This piece holds a drone's motor on a carbon tube, 40 mm outside. Take x along the tube from the motor's axis, and heights from the tube's axis.
- The tube ends at x = 53 and has 4.1 mm cross holes at x = -3, 26 and 48, level with its axis.
- Motor: its seat is 29 up, with a pilot 38 across and 2 deep and M5 threads at (±13, ±28). It must come off whole, its screws reached past the tube.
- Thrust 270 N along the motor's axis, either way; torque 11 N·m.
- A lead guard takes an M3 screw at (-77, 0), also 29 up.
- Underneath, 38 down, M3 screws hold a controller at (-16, 4.5) and a cover at (13, 4.5) and (24, 4.5).
- Beyond x = 30, leads cross 25 to 35 below the axis.
- 320 a year.

Seat, clamp ring and lower ears all run along the tube, so one aluminium section holds them. At 320 pieces of 135 mm, about 43 m a year, a die is worth its price. The rest is boring and cutting back.

The ring is 46 mm outside and bored to 40.1. It is slit below and closed by an M5 pinch screw. Friction alone could creep, so M4 screws through the ring's sides enter the tube's cross holes and fix both angle and place.

The seat is 5 mm thick and 68 mm wide at the motor, narrowing to 46 elsewhere. Its screws stand 28 mm out, just clear of the ring, so a key reaches them from below. A 38.1 mm recess centres the motor.

Behind x = -41 only the seat plate runs on, to the guard's screw. Beyond x = 30 the ears are cut away at 24 mm, clear of the leads. Two windows in each side save weight.

The model, in FreeCAD:

```python
"""Motor mount."""

import math
import FreeCAD as App
import Part
from FreeCAD import Vector

PINCH_GAP = 2
MOUNT_FROM, MOUNT_TO, MOUNT_D, MOUNT_BORE, SEAT_Z, PLATE_T, WAIST_W, TAIL_X = -41, 53, 46, 40.1, 29, 5, 36, -82
EAR_W, EAR_Z, EAR_END, KEEL_Z, PINCH_X, PINCH_Z, EAR_SCREW_Y = 16, -38, 30, -24, -9, -31, 4.5
WINDOW_XS, WINDOW_L, WINDOW_H, DOG_XS = (-19.5, 12.5), 11, 32, (-3, 26, 48)
MOTOR_BOLTS = [(x, y) for x in (-13, 13) for y in (-28, 28)]  # driven from outside, past the tube, so that a motor comes off whole
WING_L, WING_W, REGISTER_D, REGISTER_H = 38, 68, 38, 2
ESC_SCREWS = [(-16, EAR_SCREW_Y)]
GUARD_SCREWS = [(-77, 0)]
SHROUD_SCREW_XS = (13, 24)
UP = Vector(0, 0, 1)
DOWN = Vector(0, 0, -1)
RIGHT = Vector(0, -1, 0)
PITCH = {3: 0.5, 4: 0.7, 5: 0.8, 6: 1.0}
CLEAR = {3: 3.4, 4: 4.5, 5: 5.5, 6: 6.6}
DRILL_POINT = 0.3  # of the diameter, at 118 degrees


def holes(at, way, d, depth, kind="through"):
    """Like holes: their mouths, the way into the piece, size and depth. A tapped hole has its screw's size."""
    tools = []
    for p in at:
        tools.append(Part.makeCylinder(d / 2, depth, p, way))
        if kind == "tapped":
            core, core_depth = d - PITCH[d], depth + 2 * PITCH[d]
            tools.append(Part.makeCylinder(core / 2, core_depth, p, way))
            tools.append(Part.makeCone(core / 2, 0, DRILL_POINT * core, p + way * core_depth, way))
    return tools


def on_z(points, z):
    return [Vector(x, y, z) for x, y in points]


def edges_at(shape, points):
    """The edges that have their middles at the points."""
    return [e for e in shape.Edges if any(e.CenterOfMass.distanceToPoint(p) < 0.01 for p in points)]


def pinch_holes(x, z, width, d):
    """A screw across a slit: clear through the first ear, tapped in the second."""
    ear = (width - PINCH_GAP) / 2
    return (holes([Vector(x, width / 2, z)], RIGHT, CLEAR[d], ear + 1)
            + holes([Vector(x, -PINCH_GAP / 2, z)], RIGHT, d, ear, "tapped through"))


MOUNT_REGISTER = holes([Vector(0, 0, SEAT_Z)], DOWN, REGISTER_D + 0.1, REGISTER_H + 0.5, "flat")
MOUNT_TOP_HOLES = (holes(on_z(MOTOR_BOLTS, SEAT_Z), DOWN, CLEAR[5], PLATE_T)
                   + holes(on_z(GUARD_SCREWS, SEAT_Z), DOWN, 3, PLATE_T, "tapped through"))
SHROUD_SCREWS = [(x, EAR_SCREW_Y) for x in SHROUD_SCREW_XS]
MOUNT_EAR_HOLES = holes(on_z(ESC_SCREWS + SHROUD_SCREWS, EAR_Z), UP, 3, 8, "tapped")
DOG_HOLES = []
for s in (-1, 1):
    DOG_HOLES += holes([Vector(x, s * MOUNT_D / 2, 0) for x in DOG_XS], Vector(0, -s, 0), 4, 3.5, "tapped through")
MOUNT_PINCH_HOLES = pinch_holes(PINCH_X, PINCH_Z, EAR_W, 5)


def mount_extrusion():
    """The extrusion: a ring with the motor's seat above and the pinch ears below."""
    length = MOUNT_TO - TAIL_X
    ring = Part.makeCylinder(MOUNT_D / 2, length, Vector(TAIL_X, 0, 0), Vector(1, 0, 0))
    waist = Part.makeBox(length, WAIST_W, SEAT_Z, Vector(TAIL_X, -WAIST_W / 2, 0))
    ears = Part.makeBox(length, EAR_W, -EAR_Z, Vector(TAIL_X, -EAR_W / 2, EAR_Z))
    plate = Part.makeBox(length, WING_W, PLATE_T, Vector(TAIL_X, -WING_W / 2, SEAT_Z - PLATE_T))
    body = ring.multiFuse([waist, ears, plate]).removeSplitter()

    # the inside corners
    middle = (TAIL_X + MOUNT_TO) / 2
    corners = []
    for s in (-1, 1):
        corners += [
            Vector(middle, s * WAIST_W / 2, SEAT_Z - PLATE_T),
            Vector(middle, s * WAIST_W / 2, math.sqrt((MOUNT_D / 2) ** 2 - (WAIST_W / 2) ** 2)),
            Vector(middle, s * EAR_W / 2, -math.sqrt((MOUNT_D / 2) ** 2 - (EAR_W / 2) ** 2)),
        ]
    return body.makeFillet(2, edges_at(body, corners))


mount = mount_extrusion()

# the seat keeps its full width only round the motor's screws
plate_z = SEAT_Z - PLATE_T
wing = Part.makeBox(WING_L, WING_W, PLATE_T, Vector(-WING_L / 2, -WING_W / 2, plate_z))
wing = wing.makeFillet(5, [e for e in wing.Edges if e.BoundBox.ZLength > 1])
seat = Part.makeBox(-4 * TAIL_X, MOUNT_D, PLATE_T, Vector(2 * TAIL_X, -MOUNT_D / 2, plate_z))
seat = seat.fuse(wing).removeSplitter()
seat_corners = [Vector(x, y, SEAT_Z - PLATE_T / 2) for x in (-WING_L / 2, WING_L / 2) for y in (-MOUNT_D / 2, MOUNT_D / 2)]
seat = seat.makeFillet(5.5, edges_at(seat, seat_corners))
around = Part.makeBox(-3 * TAIL_X, 2 * WING_W, PLATE_T, Vector(1.5 * TAIL_X, -WING_W, plate_z))
mount = mount.cut(around.cut(seat))

bore = Part.makeCylinder(MOUNT_BORE / 2, -2 * TAIL_X, Vector(TAIL_X, 0, 0), Vector(1, 0, 0))
slit = Part.makeBox(-2 * TAIL_X, PINCH_GAP, 40, Vector(TAIL_X, -PINCH_GAP / 2, -40))
mount = mount.cut(bore).cut(slit)

for x, z in ((MOUNT_FROM - 70, SEAT_Z - PLATE_T), (EAR_END, KEEL_Z)):
    mount = mount.cut(Part.makeBox(70, 70, 70, Vector(x, -35, z - 70)))

for x in WINDOW_XS:
    window = Part.makeBox(WINDOW_L, 2 * MOUNT_D, WINDOW_H, Vector(x - WINDOW_L / 2, -MOUNT_D, -WINDOW_H / 2))
    window = window.makeFillet(4.5, [e for e in window.Edges if e.BoundBox.YLength > 1])
    mount = mount.cut(window)

for tool in MOUNT_REGISTER + MOUNT_TOP_HOLES + MOUNT_EAR_HOLES + DOG_HOLES + MOUNT_PINCH_HOLES:
    mount = mount.cut(tool)

result = mount.removeSplitter()
Part.show(result)
```
